Design the shaft that joins a gearbox to the cleaning disc of a window robot. Positions are from its disc end, z = 0.

- Torque: 1.04 N m rated, 1.6 N m stalled, at 70 rpm, both ways.
- Disc hub: steel, hexagonal bore 7.06 mm across flats, from z = −0.4 to 8.3. An M4 × 8 screw with a 1.6 mm washer clamps it against the lower bearing's inner ring.
- Bearings: two 688 (8 × 16 × 5 mm, inner ring 10.6 mm across), at z = 8.3 to 13.3 and 24.2 to 29.2. Their inner rings are pressed on.
- Gear: glass-filled nylon, hexagonal bore 8.96 mm across flats, from z = 13.4 to 22.7, fitted from the disc end.
- Damp air reaches the disc end.
- 60,000 a year, two in each robot.

Everything here is round or hexagonal on one axis, so it is turned from free-cutting steel, its two hexagons are milled, the bearing seats are ground for their press fit, and the whole is nickel plated against the damp; the seats measure 8.005 mm over the plating.

The disc's hexagon is 7 mm across flats, and its corners are turned down to 7.9 mm over the plating, from z = 0 to 8.3, so that the lower bearing slides over them with 0.1 mm to spare. At 8.005 mm, like the seats, they would be 0.005 mm too large for that: the bearing would have to be pressed along the whole hexagon, and could scrape the plating at the damp end. A slope 0.3 mm long leads the bearing on to its seat. With the M4 thread inside, this hexagon is the weakest section: 1.6 N m makes about 27 MPa of shear there, which is light for steel. The thread is 9 mm deep, and the screw uses 6.

The gear's hexagon is 9 mm, a light press in nylon, and its lower step stops the lower bearing. A 12.2 mm collar above it stops the gear. Past the collar a 10.2 mm shoulder meets only the upper bearing's inner ring. The shaft is 30 mm long, just past that bearing.

The part in OpenSCAD (millimetres):

```openscad
// Output shaft.

$fn = 96;

BEARING_W = 5;
BEARING_Z = [19.6, 35.5];
JOURNAL = 8;
SHAFT_Z = 11.3;
SHAFT_L = 30;
WHEEL_AF = 7;
GEAR_AF = 9;
WHEEL_HEX_L = 8.5;
GEAR_HEX_D = 10.2;
SHAFT_COLLAR_D = 12.2;
GEAR_Z = 25.3;
GEAR_HUB_L = 8.7;

LEAD_IN = 0.3;
GEAR_HEX_Z = [BEARING_Z[0] + BEARING_W - SHAFT_Z, GEAR_Z + GEAR_HUB_L - SHAFT_Z];
WHEEL_HEX_D = 7.9;
LOW_JOURNAL_Z = BEARING_Z[0] - SHAFT_Z;  // the lower bearing slides over the wheel's hexagon to its seat
TOP_JOURNAL_Z = BEARING_Z[1] - SHAFT_Z;
SEAT_D = JOURNAL + 0.005;
SHAFT_COLLAR_W = 1;
SHAFT_CHAMFER = 0.6;
SHAFT_TAP = 9;
SHAFT_DRILL = 12;

eps = 0.01;

module hexagon(across_flats) {
    circle(r = across_flats / sqrt(3), $fn = 6);
}

// Everything outside a hexagon, from z = start to z = end.
module hexagon_cutter(across_flats, start, end) {
    translate([0, 0, start - eps])
        linear_extrude(end - start + eps)
            difference() {
                hexagon(16);
                hexagon(across_flats);
            }
}

module blank() {
    r = SEAT_D / 2;
    wheel_r = WHEEL_HEX_D / 2;
    hex_r = GEAR_HEX_D / 2;
    collar_r = SHAFT_COLLAR_D / 2;
    low = GEAR_HEX_Z[0];
    high = GEAR_HEX_Z[1];
    c = SHAFT_CHAMFER;

    rotate_extrude()
        polygon([
            [0, 0],
            [wheel_r - c, 0],
            [wheel_r, c],
            [wheel_r, LOW_JOURNAL_Z],
            [r, LOW_JOURNAL_Z + LEAD_IN],
            [r, low],
            [hex_r - LEAD_IN, low],
            [hex_r, low + LEAD_IN],
            [hex_r, high],
            [collar_r, high],
            [collar_r, high + SHAFT_COLLAR_W],
            [hex_r, high + SHAFT_COLLAR_W],
            [hex_r, TOP_JOURNAL_Z],
            [r, TOP_JOURNAL_Z],
            [r, SHAFT_L - c],
            [r - c, SHAFT_L],
            [0, SHAFT_L]
        ]);
}

module tapped_hole() {
    rotate_extrude()
        polygon([
            [0, -eps],
            [2 + LEAD_IN + eps, -eps],
            [2, LEAD_IN],
            [2, SHAFT_TAP],
            [1.65, SHAFT_TAP],
            [1.65, SHAFT_DRILL],
            [0, SHAFT_DRILL + 1]
        ]);
}

module output_shaft() {
    difference() {
        blank();
        hexagon_cutter(WHEEL_AF, 0, WHEEL_HEX_L);
        hexagon_cutter(GEAR_AF, GEAR_HEX_Z[0], GEAR_HEX_Z[1]);
        tapped_hole();
    }
}

output_shaft();
```
